A motor controller of about 1 kg rides on a drone's 60 mm carbon arm tube, and this piece grips the tube from the far side so that the controller neither slides nor turns. With the tube's axis as x and z pointing to the controller, the controller's back ends in eight posts with M4 threads, their faces at z 0, at x -39 and 49 and y ±38.5 and ±52. It must hold through rotor vibration and 10 g landings, about 100 N, without cutting into the carbon, in rain and rotor wash. Folded, a front and a rear arm lie with these pieces face to face and their tubes' axes 99 mm apart, so each may reach 45 mm from its axis toward the other. The yearly need is 8,000.

Clamping carbon calls for a wide, smooth grip, so I make a half shell that lies on the tube over about 150 mm. PA6-GF30 is stiff enough for 100 N and kinder to the fibres than a metal edge. It is injection-moulded, parted at the flange.

The shell is 3 mm thick with a bore of 60 mm. Its flange stops 0.4 mm short of the posts' faces. The four inner M4 screws pull across that gap 5.5 mm from the shell, so most of their force goes into the tube. The four outer ones sit 19 mm from the shell, where some 50 N bends the flange shut; the rest of their force goes into the posts. So the inner four do the gripping: 100 N at the controller, about 60 mm from the axis, asks for 500 N on the tube at a friction of 0.2, or 125 N from each, which an M4 gives easily.

The flange is 3 mm thick, reaches 58 mm to each side and holds both rows of screws in 4.5 mm holes. A thicker band, 5 mm, stiffens one end of the shell; it reaches 35 mm from the tube's axis, 10 mm inside the limit. Two windows in the shell and four slanted slots in each side of the flange take out material that the grip doesn't need. All of them open along the draw, so the mould needs no slides.

CAD program (FreeCAD, mm):

```python
"""Controller saddle. Half shell that clamps the controller on the tube."""

import math
import FreeCAD as App
import Part
from FreeCAD import Vector

DOWN = Vector(0, 0, -1)
BOTH = (1, -1)
CLAMP_GAP = 0.4  # between the halves of a split clamp


def across_x(half):
    """An outline's corners with their mirror images across the x axis."""
    return half + [(p[0], -p[1], *p[2:]) for p in half[::-1] if p[1]]


TUBE_D = 60
ESC_POSTS = [(5 + x, y) for x in (-44, 44) for y in (-52, -38.5, 38.5, 52)]
SADDLE_WALL, SADDLE_X = 3, (-59, 68)


def outline(points, z, inset=0):
    """A wire at height z through corners (x, y), or (x, y, radius) where the corner is rounded, moved in by the inset."""
    if sum(a[0] * b[1] - b[0] * a[1] for a, b in zip(points, points[1:] + points[:1])) < 0:
        points = points[::-1]
    corners, runs = [Vector(p[0], p[1], z) for p in points], []
    for k, here in enumerate(corners):
        radius = points[k][2] if len(points[k]) > 2 else 0
        back = (corners[k - 1] - here).normalize()
        ahead = (corners[(k + 1) % len(points)] - here).normalize()
        n1, n2 = Vector(back.y, -back.x, 0), Vector(-ahead.y, ahead.x, 0)
        here = here + (n1 + n2) * (inset / (1 + n1.dot(n2)))
        if radius:
            # an inward corner's radius grows as the outline shrinks
            radius += inset if back.cross(ahead).z > 0 else -inset
            half = back.getAngle(ahead) / 2
            reach = radius / math.tan(half)
            middle = (back + ahead).normalize() * (radius / math.sin(half) - radius)
            runs.append((here + back * reach, here + middle, here + ahead * reach))
        else:
            runs.append((here,))
    return joined(runs)


def joined(runs):
    """The wire along a chain of points and three-point arcs."""
    edges = []
    for run, following in zip(runs, runs[1:] + runs[:1]):
        if len(run) == 3:
            edges.append(Part.Arc(*run).toShape())
        if (following[0] - run[-1]).Length > 1e-6:
            edges.append(Part.LineSegment(run[-1], following[0]).toShape())
    return Part.Wire(edges)


def prism(points, z0, z1, draft):
    """The outline extruded from z0 to z1, narrowing by the draft."""
    inset = abs(z1 - z0) * math.tan(math.radians(draft))
    return Part.makeLoft([outline(points, z0), outline(points, z1, inset)], True, True)


def turned(profile):
    """A profile of (radius, height) revolved about the x axis."""
    points = [Vector(height, radius, 0) for radius, height in profile]
    return Part.Face(Part.makePolygon(points + points[:1])).revolve(Vector(0, 0, 0), Vector(1, 0, 0), 360)


r, (x0, x1), top = TUBE_D / 2, SADDLE_X, -CLAMP_GAP

saddle = turned([(0, x0 - 22.3), (r + 2, x0 - 22.3), (r + 5, x0 - 22), (r + 5, x0 - 4), (r + SADDLE_WALL, x0), (r + SADDLE_WALL, x1), (r, x1 + 0.3), (0, x1 + 0.3)])
plate = prism(across_x([(x1 - 2, 44, 4), (x1 - 10, 58, 6), (x0 + 12, 58, 6), (x0, 40, 4), (x0 - 21, 40, 3)]), top, top - SADDLE_WALL, 3)
saddle = saddle.fuse(plate).removeSplitter()
saddle = saddle.cut(Part.makeCylinder(r, 200, Vector(-100, 0, 0), Vector(1, 0, 0)))
saddle = saddle.cut(Part.makeBox(300, 300, 50 - top, Vector(-150, -150, top)))

for side in BOTH:
    saddle = saddle.cut(prism([(-36, side * 24, 1.5), (40, side * 24, 1.5), (18, side * 6, 3), (-14, side * 6, 3)], -36, -14, 1))
    slot = prism([(-3, side * 42), (9, side * 42), (3, side * 53), (-9, side * 53)], -5, 0, 2)
    for x in range(-22, 33, 18):
        saddle = saddle.cut(slot.translated(Vector(x, 0, 0)))

for x, y in ESC_POSTS:
    saddle = saddle.cut(Part.makeCylinder(4.5 / 2, SADDLE_WALL + 2, Vector(x, y, top + 1), DOWN))

result = saddle.removeSplitter()
Part.show(result)
```
